The battery of a quadcopter, 1.1 kg with a flat underside, is strapped down on a metal deck and needs something between them that stops it sliding and keeps it off the screw heads. Seen from the point midway between the deck's four middle screws, the heads are 5.7 mm across and 1.65 mm high, at (±32, ±17), (-93, ±15.5) and (110, ±15.5); the deck is 44 mm wide, and its openings at x = -77 to -69, 13 mm wide, and at x = -59 to -39, -26 to 24 and 36 to 76, all 19 mm wide, should stay open. The load reaches 73 N in a climb, outdoors in sun and cold; 10,000 a year.

Grip and weather point to rubber, and EPDM stands sun and cold. It is cut from self-adhesive sheet with a steel-rule die, one stroke a piece, so it needs no fastening.

At 3 mm thick it lifts the battery 1.35 mm clear of the 1.65 mm screw heads. The load doesn't trouble it: about 4,200 mm² of rubber remains, so 73 N presses with less than 0.02 MPa.

The pad is 170 x 40 mm. It ends at x = ±85, short of the end screws, and stays 2 mm inside the deck's edges, where it would be peeled off. The four middle screws fall within its width, so it has notches there, 7 mm wide and open to the side, which leave 0.65 mm beside each head and let the screws be undone with the pad in place. Three windows keep the deck's openings free; the front one runs on to x = -77.

The model, in CadQuery:

```python
"""Battery pad."""

import cadquery as cq

MID_POST = (32, 17)  # one of the deck's four middle screws; the others mirror it
PAD_T = 3
WINDOW_R = 3
PAD_L, PAD_W, PAD_R = 170, 40, 4
PAD_WINDOWS = [(-77, -39, 19), (-26, 24, 19), (36, 76, 19)]
PAD_NOTCH_W = 7


def windows(rows):
    cutter = cq.Workplane("XY")
    for x0, x1, width in rows:
        window = (
            cq.Workplane("XY")
            .center((x0 + x1) / 2, 0)
            .rect(x1 - x0, width)
            .extrude(PAD_T)
            .edges("|Z")
            .fillet(WINDOW_R)
        )
        cutter = cutter.add(window)
    return cutter.combine()


def notches():
    """Round-cornered blocks centred on the long edges, beside the middle screws."""
    inner = MID_POST[1] - PAD_NOTCH_W / 2
    return (
        cq.Workplane("XY")
        .rarray(2 * MID_POST[0], PAD_W, 2, 2)
        .rect(PAD_NOTCH_W, 2 * (PAD_W / 2 - inner))
        .extrude(PAD_T)
        .edges("|Z")
        .fillet(3)
    )


pad = (
    cq.Workplane("XY")
    .box(PAD_L, PAD_W, PAD_T, centered=(True, True, False))
    .cut(notches())
    # mouths of the notches
    .edges("|Z and (<Y or >Y) and (not (<X or >X))")
    .fillet(1)
    # outer corners
    .edges("|Z and (<X or >X)")
    .fillet(PAD_R)
    .cut(windows(PAD_WINDOWS))
)

result = pad
```
